A rover's turning head stands on a mast, and this part is its column. Measure height from its lower end.

- Below, it stands on a flat flange, round a spigot 30.7 mm across and 11 mm high.
- Above, it enters a ring groove 1 mm deep, 35.2 mm outside and 30.4 mm inside, whose bottom is 139 mm up.
- An M5 rod along the middle pulls both ends together.
- Three thin leads, with plugs up to 8 x 4.4 mm, enter from behind and leave at the top. The battery behind the mast reaches 36.5 mm up, and the body's lid starts at 94.5 mm.
- Loads: the head's 3.5 N, 12 mm ahead of centre, and 1.3 N m of twist when its servo stalls.
- Nothing may stand out through the lid's 36 mm opening.
- Indoors; two a year.

The rod makes the column a plain strut in compression, so it needs no threads or flanges: a piece of 6061 tube, 35 x 2 mm, sawn to 139 mm. Its 31 mm bore fits over the spigot with 0.15 mm all round.

Only friction at the ends resists the head's twist. At a mean radius of 16.5 mm and a friction of 0.2, 1.3 N m needs about 390 N of clamping, which an M5 rod gives easily. The ends must be cut square, since 0.2 mm across the diameter would lean the head by 0.3°.

The one opening is a 14 mm hole through the rear wall, 55 mm up. It spans 48 to 62 mm, above the battery and under the lid, and a plug 9.1 mm across its corners passes easily. The leads then rise beside the rod.

CAD program (build123d, mm):

```python
"""Mast tube."""

from collections import defaultdict, namedtuple
from build123d import *

PITCH = {2.5: 0.45, 3: 0.5, 4: 0.7, 5: 0.8, 6: 1, 8: 1}
TUBE_D = 16
LEAD_SLOT, LEAD_SLOT_DEEP = (16, 10), 4.5  # only for the tubes of the rover's legs; the mast has no slot
FLOOR_Z = 199
FLOOR_T = 3
WALL_Z = FLOOR_Z + FLOOR_T
MAST_D = 35
MAST_WALL = 2
MAST_PLATE_Z = 345
MAST_GROOVE = 1
MAST_FLANGE_T = 5
MAST_LEAD_Z = 262
MAST_L = MAST_PLATE_Z + MAST_GROOVE - WALL_Z - MAST_FLANGE_T
Y = (0, 1, 0)
Z = (0, 0, 1)
MINUS_Y = (0, -1, 0)
ON_BASE = (Align.CENTER, Align.CENTER, Align.MIN)
Drilled = namedtuple("Drilled", "at along d depth kind blind mouth")


def holes(points, along, d, depth, kind="plain", blind=False, mouth=0):
    """Like holes: "plain", "tap", "ream" or "flat" (flat-bottomed); mouth is the diameter of a 90 degree countersink."""
    return [Drilled(tuple(at), tuple(along), d, depth, kind, blind, mouth) for at in points]


def pilot(hole):
    """Diameter and full depth of the drill that opens a hole."""
    if hole.kind == "tap":
        return round(hole.d - PITCH[hole.d], 2), hole.depth + 2 * PITCH[hole.d] * hole.blind
    if hole.kind == "ream":
        return round((hole.d - 0.2) * 20) / 20, hole.depth + 0.6 * hole.blind
    return hole.d, hole.depth


def drill(features):
    """Cuts holes from the part being built, with drill points and countersinks."""
    alike = defaultdict(list)
    for hole in features:
        alike[hole[2:]].append(hole)
    for group in alike.values():
        hole, (core, deep) = group[0], pilot(group[0])
        with Locations(*[Plane(h.at, z_dir=h.along) for h in group]):
            Cylinder(hole.d / 2, hole.depth, align=ON_BASE, mode=Mode.SUBTRACT)
            if hole.mouth:
                Cone(hole.mouth / 2, hole.d / 2, (hole.mouth - hole.d) / 2, align=ON_BASE, mode=Mode.SUBTRACT)
            if hole.blind and hole.kind != "flat":
                Cylinder(core / 2, deep, align=ON_BASE, mode=Mode.SUBTRACT)
                with Locations((0, 0, deep)):
                    Cone(core / 2, 0, 0.3 * core, align=ON_BASE, mode=Mode.SUBTRACT)


def lead_slot(z):
    """A slot for leads in a tube of the rover's legs; not used for the mast."""
    with BuildSketch(Plane((0, -TUBE_D / 2, z), Z, Y)) as slot:
        SlotOverall(*LEAD_SLOT)
    return slot.sketch


MAST_TUBE_HOLES = holes([(0, MAST_D / 2, MAST_LEAD_Z - WALL_Z - MAST_FLANGE_T)], MINUS_Y, 14, 6)
d = MAST_D
wall = MAST_WALL
length = MAST_L
openings = MAST_TUBE_HOLES
slots = ()

with BuildPart() as cut_length:
    with BuildSketch():
        Circle(d / 2)
        Circle(d / 2 - wall, mode=Mode.SUBTRACT)
    extrude(amount=length)
    drill(openings)
    for z in slots:
        extrude(lead_slot(z), LEAD_SLOT_DEEP, dir=Y, mode=Mode.SUBTRACT)

result = cut_length.part
```
